- A section of an underwater vehicle's flooded outer hull, between the metal front ring and the sheet-metal midbody. One per vehicle, 40 a year.
- Stations in mm aft of the ring's shoulder; angles from the top. The hull is 200 mm outside.
- The ring's seat is 187.7 mm across and 10 long, with seven M3 threads at 4.5, every 45° except at the bottom.
- The midbody starts at 97, with a 196 mm bore; two M4 screws come through it at 103, at 165 and 195°.
- Foam of 187 mm diameter fills the inside from 20.5 aft, save for a gap at the bottom from 162 to 198°.
- Inside it lies the pressure tube, 140 mm across. The tube's M4 screws at 16 (150, 180 and 210°) and pry notches at 12 (165 and 345°) must be reached without removing the band.
- It meets quay walls, sun and salt water, must fill and drain freely, and carries no pressure, but passes loads between ring and midbody.

With water on both sides, this piece has no pressure to hold. It takes knocks, keeps the foam in and passes the midbody's loads to the ring. HDPE does not corrode, is slightly lighter than water and shrugs off scrapes. I turn it from pipe, which needs no mould.

The wall is 6 mm, from a 188 mm bore to the 200 mm hull. The front slips over the ring's seat and takes seven M3 screws. At the rear a spigot 195.6 mm across and 12 long enters the midbody.

M4 threads cut in HDPE would strip, so two 5.6 mm holes in the spigot take metal inserts for the midbody's screws. They are pressed in from inside, so that the screws pull their flanges against the wall; the flanges stand in the foam's gap.

Five 9 mm holes lie over the tube's screws and notches. A driver or blade passes through them, and they also drain the hull below and vent it above. Two 3 mm holes, one at 76° on each side, are further vents.

The part in FreeCAD (millimetres):

```python
"""Front band."""

import FreeCAD as App
import Part
from FreeCAD import Vector
from math import cos, radians, sin

HULL_R = 100
RING_END_Y = 57
MID_Y = 154
MID_END_Y = 475
BAND_BORE_R = 94
BAND_SEAT = 10
BAND_SPIGOT_R = 97.8
BAND_SPIGOT = 12
BAND_SCREW_Y, BAND_SCREW_ANGLES = 61.5, [45 * k for k in range(-3, 4)]
SHELL_SCREW_ANGLES, SHELL_SCREW_YS = (165, 195), (MID_Y + 6, MID_END_Y - 6)
INSERT_HOLE = 5.6
BAND_VENT_Y, BAND_VENT_ANGLES = 69, (76, -76)
EDGE = 0.5
TUBE_SCREW_AT = 6
DRAWER_SCREW_ANGLES = (150, 180, 210)  # the tube's M4 screws, reached through this band
PRY_ANGLES = (165, 345)
PRY_NOTCH = (11, 2)
AXIS = Vector(0, 1, 0)


def chamfer_end(shape, y, size):
    """Chamfers the round edge at y."""
    return shape.makeChamfer(size, [e for e in shape.Edges if abs(e.CenterOfMass.y - y) < 1e-3])


def drill(shape, places, d, depth):
    """Holes at places, each a point and the direction out of the face."""
    return shape.cut([Part.makeCylinder(d / 2, depth, point, -out) for point, out in places])


def radial(angles, y, r):
    """Places round the hull; angles count from the top toward port."""
    outs = [Vector(sin(radians(angle)), 0, cos(radians(angle))) for angle in angles]
    return [(out * r + Vector(0, y, 0), out) for out in outs]


length = MID_Y - RING_END_Y
band = Part.makeCylinder(HULL_R, length, Vector(0, 0, 0), AXIS)
band = band.fuse(Part.makeCylinder(BAND_SPIGOT_R, BAND_SPIGOT, Vector(0, length, 0), AXIS)).removeSplitter()
band = chamfer_end(band, 0, EDGE)
band = chamfer_end(band, length + BAND_SPIGOT, 1)
band = band.cut(Part.makeCylinder(BAND_BORE_R, length + BAND_SPIGOT + 2, Vector(0, -1, 0), AXIS))

band = drill(band, radial(BAND_SCREW_ANGLES, BAND_SCREW_Y - RING_END_Y, HULL_R), 3.4, 8)
band = drill(band, radial(SHELL_SCREW_ANGLES, SHELL_SCREW_YS[0] - RING_END_Y, HULL_R), INSERT_HOLE, 8)
band = drill(band, radial(BAND_VENT_ANGLES, BAND_VENT_Y - RING_END_Y, HULL_R), 3, 8)
band = drill(band, radial(DRAWER_SCREW_ANGLES, BAND_SEAT + TUBE_SCREW_AT, HULL_R), 9, 8)  # for the tube's screws, and to drain
band = drill(band, radial(PRY_ANGLES, BAND_SEAT + PRY_NOTCH[1], HULL_R), 9, 8)  # over the tube's notches, and to vent

result = band
Part.show(result)
```
